A roll of 500 kg and 600 mm diameter lies crosswise in a V on a driverless cart. This part forms one side of the V and its back; the other side has the same slope.

Datum: the foot of the part's back on a flat tray, x toward the roll.
- The roll's axis is at x = 324, and its lowest point about 32 mm above the tray.
- A rubber pad 15 mm thick will be glued on the slope.
- Cheeks close both ends and carry the clamps, 472 mm apart inside. Two cross ribs, 40 mm wide, are welded under the slope, 75 and 210 mm down from the ridge.
- Nothing beyond x = 276.
- An M18 sensor looks square through the slope at the roll, at mid-width, 125 mm down from the ridge.
- Stops of 0.2 g, with the roll pressing toward this side.
- 60 a year.

The slope must hold the roll in a stop. At 27 degrees it would climb out only at tan 27° = 0.51 g, two and a half times the worst stop. In that stop the slope takes 2,450 x (1/cos 27° + 0.2/sin 27°) = 3.8 kN.

With this slope the roll touches about 204 mm down from the ridge, right over the lower rib. The sheet then only passes the load on, and 3 mm of S355 is enough.

Slope and back are one laser-cut piece with a single fold at the ridge, 146 mm above the tray, with a 4 mm inside radius. The slope ends at x = 250 and about 19 mm above the tray, short of the limit. The sheet is 472 mm wide, to fit between the cheeks.

The sensor's hole is 18.5 mm, so its two nuts clamp it to the sheet. Yellow powder coat follows after welding.

CAD program (FreeCAD, mm):

```python
"""Rear wedge."""

import math
import FreeCAD as App
import Part
from FreeCAD import Vector

WEDGE_L = 250
WEDGE_ANGLE = 27
WEDGE_APEX = 146
WEDGE_HALF_W = 240
WEDGE_T = 3
CHEEK_T = 4
ROLL_SENSOR_S = 125


def sin(degrees):
    return math.sin(math.radians(degrees))


def cos(degrees):
    return math.cos(math.radians(degrees))


def tan(degrees):
    return math.tan(math.radians(degrees))


def bent(thick, radius, start, corner, end):
    """The section of a folded sheet that lies to the left of the points, with that inside radius at the corner."""
    a, b = [Vector(0, -1, 0).cross((q - p).normalize()) for p, q in ((start, corner), (corner, end))]
    mitre = (a + b) * (1 / (1 + a.dot(b)))
    centre = corner + mitre * (radius + thick)
    middle = Vector(mitre).normalize()
    outer = [centre - v * (radius + thick) for v in (a, middle, b)]
    inner = [centre - v * radius for v in (b, middle, a)]
    end_in = end + b * thick
    start_in = start + a * thick
    edges = [
        Part.LineSegment(start, outer[0]).toShape(),
        Part.Arc(*outer).toShape(),
        Part.LineSegment(outer[2], end).toShape(),
        Part.LineSegment(end, end_in).toShape(),
        Part.LineSegment(end_in, inner[0]).toShape(),
        Part.Arc(*inner).toShape(),
        Part.LineSegment(inner[2], start_in).toShape(),
        Part.LineSegment(start_in, start).toShape(),
    ]
    return Part.Face(Part.Wire(edges))


WEDGE_TIP_Z = WEDGE_APEX - WEDGE_L * tan(WEDGE_ANGLE)
WEDGE_SLOPE = App.Placement(Vector(0, 0, WEDGE_APEX), App.Rotation(Vector(0, 1, 0), WEDGE_ANGLE))


def wedge_sheet():
    half_w = WEDGE_HALF_W - CHEEK_T
    section = bent(WEDGE_T, 4, Vector(WEDGE_L, 0, WEDGE_TIP_Z), Vector(0, 0, WEDGE_APEX), Vector(0, 0, 0))
    section.translate(Vector(0, -half_w, 0))
    return section.extrude(Vector(0, 2 * half_w, 0))


hole = Part.makeCylinder(18.5 / 2, WEDGE_T + 2, Vector(ROLL_SENSOR_S, 0, -WEDGE_T - 1))
wedge = wedge_sheet().cut(hole.transformed(WEDGE_SLOPE.toMatrix()))

result = wedge
Part.show(result)
```
